- Carry a servo motor of 3 kg above a belt drive, and let its belt be tensioned.
- Datum: motor axis. The motor has an 80 mm square flange with a pilot of 70, 3 high, and four 5.5 holes on a 90 circle. The flange is 8 thick there.
- Its shaft points through this piece. The pulley, 45 across its flanges, is already on the shaft when the two are joined.
- The piece rests on four pillars with M6 threads, nominally at x = ±55, y = ±35.
- The motor must shift at least 3 either way along y, the direction of the belt's pull.
- The belt pulls with up to 400 N.
- Under a cover, in workshop dust; 120 a year.

This is a flat plate with holes, so I cut it by laser from 8 mm S235 and plate it with zinc.

The central hole is 70.4. It locates the motor's pilot and lets the 45 mm pulley through, so motor and pulley go in as one unit.

Four M5 threads lie at ±31.8, which is the 90 circle at 45°. A 16 mm screw has 8 mm left below the flange, exactly the plate's thickness and 1.6 diameters of thread.

At the pillars the plate has slots 14 long and 6.6 wide along y. They let the motor shift 4 either way. Once the screws are tight, each joint holds 100 N of belt pull by friction.

The outline is 130 x 100 with 6 mm corners, leaving 8 mm beyond the ends of the slots.

The model, in CadQuery:

```python
"""Motor plate."""

from math import radians, sin
import cadquery as cq

SIDES = (-1, 1)  # left, right
CLEAR = {4: 4.5, 5: 5.5, 6: 6.6, 8: 9, 10: 11, 12: 13.5}  # clearance holes
MOTOR_Y = 150
MOTOR_PLATE = (130, 100, 8)
STANDOFFS = [(s * 55, MOTOR_Y + t * 35) for s in SIDES for t in SIDES]
SERVO = {80: (70, 90, 19, 35, 6), 60: (50, 70, 14, 30, 5)}  # flange: pilot, bolt circle, shaft, shaft length, key


def servo_holes(flange):
    a = SERVO[flange][1] / 2 * sin(radians(45))
    return [(s * a, t * a) for s in SIDES for t in SIDES]


w, h, t = MOTOR_PLATE
result = (
    cq.Workplane("XY")
    .rect(w, h)
    .extrude(-t)
    .edges("|Z")
    .fillet(6)
    .faces(">Z")
    .workplane(origin=(0, 0, 0))
    .hole(SERVO[80][0] + 0.4)
    .pushPoints([(x, y - MOTOR_Y) for x, y in STANDOFFS])
    .slot2D(14, CLEAR[6], 90)  # to tension the belt
    .cutThruAll()
    .pushPoints(servo_holes(80))
    .hole(5)
)
```
